Pluggable QSFP+ modules get hot and can only be cooled through the cage roof. This sink lies on the roof and must be lifted by a module sliding in, so that it rests on the module's top.

Take the roof's outer face as zero height. The roof has an opening 12.4 × 34.4 mm, long side in the sliding direction. The module's top passes 0.55 mm below zero. A spring strap 3.4 mm wide crosses the sink at mid-length and presses down 2 mm above zero. A light rod of 2.2 mm diameter runs above the opening's centre line, in the sliding direction, with its axis 4.8 mm up.

Another sink sits alongside at 19.2 mm pitch. Free height is 22 mm. Air comes from the side, across the sliding direction, at about 3 m/s. 20,000 a year.

Contact comes first. A foot 12 mm wide and 34 mm long hangs 0.85 mm below the base, so a module lifts it by 0.3 mm and the strap presses it back. Both ends of the foot have 30° ramps, 0.6 mm high, for the module to run under.

The base is 16.4 mm wide and 2 mm thick and rests on the roof when the port is empty. Four fins, 1.2 mm thick, rise to 15 mm. The middle gap is 5.4 mm wide, so the light rod passes between them.

That section is constant along the slide, so I extrude it in aluminium 6063 and saw it to length. The air, however, comes from the side. Three cross-cuts, 3.97 mm wide, open the fins to it and leave sixteen short posts. The middle cut also seats the strap, with about 0.3 mm to spare on each side. The sink is anodised black.

The model, in CadQuery:

```python
"""Riding sink."""

from math import radians, tan
import cadquery as cq

CAGE_T = 0.25
QSFP_IN = (18.65, 8.8)
QSFP_W = QSFP_IN[0] + 2 * CAGE_T
RIDER_L = 34
RIDER_BASE = 2
RIDER_H = 15
RIDER_FOOT = (12, 0.85)
RIDER_SLOT = 3.97
RIDER_FINS, RIDER_CUTS, RIDER_RAMP = [-7.6, -3.3, 3.3, 7.6], [-9.5, 0, 9.5], (0.6, 30)  # a module lifts the foot by 0.3 on its ramp
ON_FLOOR = (True, True, False)


def rider_foot():
    end, drop = RIDER_L / 2, RIDER_FOOT[1]
    ramp = RIDER_RAMP[0] / tan(radians(RIDER_RAMP[1]))
    return (
        cq.Workplane("YZ")
        .polyline([
            (-end, 0),
            (-end, RIDER_RAMP[0] - drop),
            (ramp - end, -drop),
            (end - ramp, -drop),
            (end, RIDER_RAMP[0] - drop),
            (end, 0),
        ])
        .close()
        .extrude(RIDER_FOOT[0] / 2, both=True)
    )


sink = (
    cq.Workplane("XY")
    .box(2 * RIDER_FINS[-1] + 1.2, RIDER_L, RIDER_BASE, centered=ON_FLOOR)
    .pushPoints([(x, 0) for x in RIDER_FINS])
    .rect(1.2, RIDER_L)
    .extrude(RIDER_H)
    .faces(">Z")
    .edges("|Y")
    .fillet(0.5)
    .union(rider_foot())
)
slots = (
    cq.Workplane("XY", origin=(0, 0, RIDER_BASE))
    .pushPoints([(0, y) for y in RIDER_CUTS])
    .box(QSFP_W, RIDER_SLOT, RIDER_H, centered=ON_FLOOR)
)

result = sink.cut(slots)
```
